- Closes the far end of an oil tank under water and carries its pressure-balancing bellows. Two a year.
- Datum: the tank's axis; y up.
- Tank tube: 219 outside, 5 wall, welded to the inner face.
- Bellows: lies on the outer face; its M16 neck passes through at (0, 87), with a nut inside.
- A guard over the bellows is held by four M8 rods at (±88, ±88). The rods are long, and their spare length must pass beside the tank.
- A bleed valve and a filling coupling, both M10 × 1 with 8 mm of thread, must be reached from above and open into the highest part of the tank.
- Shelf: 115 below the axis, two M8 screws from below at x ±50.
- Oil at up to 0.5 bar over the sea, so strength is no issue.

The fittings size this plate, not the pressure. Valve and coupling are screwed into its top edge, where a hand reaches them. An M10 thread in an edge needs some wall, and 16 mm leaves 3 mm on each side.

From each thread a 5 mm hole runs down and meets another from the inner face at (±22, 99). That is just inside the tube's bore at the top, where air gathers. Spot faces, 22 across and 1 deep, give the seals a clean seat on the cut edge.

The plate is 250 × 230, so its lower edge rests on the shelf and takes two M8 threads. The four guard holes are tapped right through. They lie 124 from the axis, outside the tube, so the rods can be wound past it.

Stainless 316 welds to the tube and needs no paint. The plate is laser cut. The two 5 mm holes in its inner face are drilled before welding: once the tube is on, its wall stands 3 mm from their centres and leaves no room for a chuck. All other drilling and tapping wait until after welding, and then it is passivated.

The part in CadQuery (millimetres):

```python
"""Tank end."""

import cadquery as cq

PITCH = {3: 0.5, 4: 0.7, 5: 0.8, 6: 1, 8: 1.25, 10: 1.5, 12: 1.75}
GAUGE_D = 10
GAUGE_PITCH = 1
GAUGE_TAP = 10
PACK_W = 250
PACK_H = 230
TANK_PLATE_T = 16
PACK_FEET, PACK_TAP = (-50, 50), 18
GUARD_BOLTS = [(x * 88, y * 88) for x in (-1, 1) for y in (-1, 1)]
NECK_AT = (0, 87)
NECK_D = 16
TANK_PORTS, TANK_PORT_D = [(-22, 99), (22, 99)], 5  # relief and bleed valve; coupling to top up
TANK_SPOT_D, TANK_SPOT_H = 22, 1  # spot faces in the cut edge for their seals
TANK_SEAT_Y = PACK_H / 2 - TANK_SPOT_H


def bore(body, plane, d, depth):
    """A flat-bottomed hole, down from the plane's origin."""
    tool = (
        cq.Workplane(plane)
        .workplane(offset=-depth)
        .cylinder(depth, d / 2, centered=(True, True, False))
    )
    return body.cut(tool)


def drill(body, plane, d, depth):
    """A blind hole with its point, down from the plane's origin."""
    point = cq.Solid.makeCone(0, d / 2, 0.3 * d, cq.Vector(0, 0, -depth - 0.3 * d))
    return bore(body, plane, d, depth).cut(cq.Workplane(obj=point.moved(plane.location)))


def tap(body, plane, d, depth):
    """A blind tapped hole, drilled three pitches deeper than its thread."""
    body = bore(body, plane, d, depth)
    return drill(body, plane, round(d - PITCH[d], 1), depth + 3 * PITCH[d])


def threaded_mouth(body, plane, d, pitch, depth):
    """The tapped mouth of a longer, narrower hole."""
    body = bore(body, plane, d, depth)
    return drill(body, plane, round(d - pitch, 1), depth + 2 * pitch)


def tank_end_blank():
    return (
        cq.Workplane("XY")
        .box(PACK_W, PACK_H, TANK_PLATE_T, centered=(True, True, False))
        .edges("|Z")
        .fillet(10)
        .faces(">Z")
        .workplane(origin=(0, 0, 0))
        .pushPoints([NECK_AT])
        .hole(NECK_D + 1)
    )


end = tank_end_blank()
for x, y in TANK_PORTS:
    seat = cq.Plane((x, TANK_SEAT_Y, TANK_PLATE_T / 2), (1, 0, 0), (0, 1, 0))
    end = end.cut(cq.Workplane(seat).circle(TANK_SPOT_D / 2).extrude(TANK_SPOT_H))
    end = drill(end, seat, TANK_PORT_D, TANK_SEAT_Y - y)
    end = threaded_mouth(end, seat, GAUGE_D, GAUGE_PITCH, GAUGE_TAP)
    inside = cq.Plane((x, y, 0), (1, 0, 0), (0, 0, -1))
    end = drill(end, inside, TANK_PORT_D, TANK_PLATE_T / 2)

end = end.cut(cq.Workplane("XY").pushPoints(GUARD_BOLTS).circle(8 / 2).extrude(TANK_PLATE_T))

for x in PACK_FEET:
    foot = cq.Plane((x, -PACK_H / 2, TANK_PLATE_T / 2), (1, 0, 0), (0, -1, 0))
    end = tap(end, foot, 8, PACK_TAP)

result = end
```
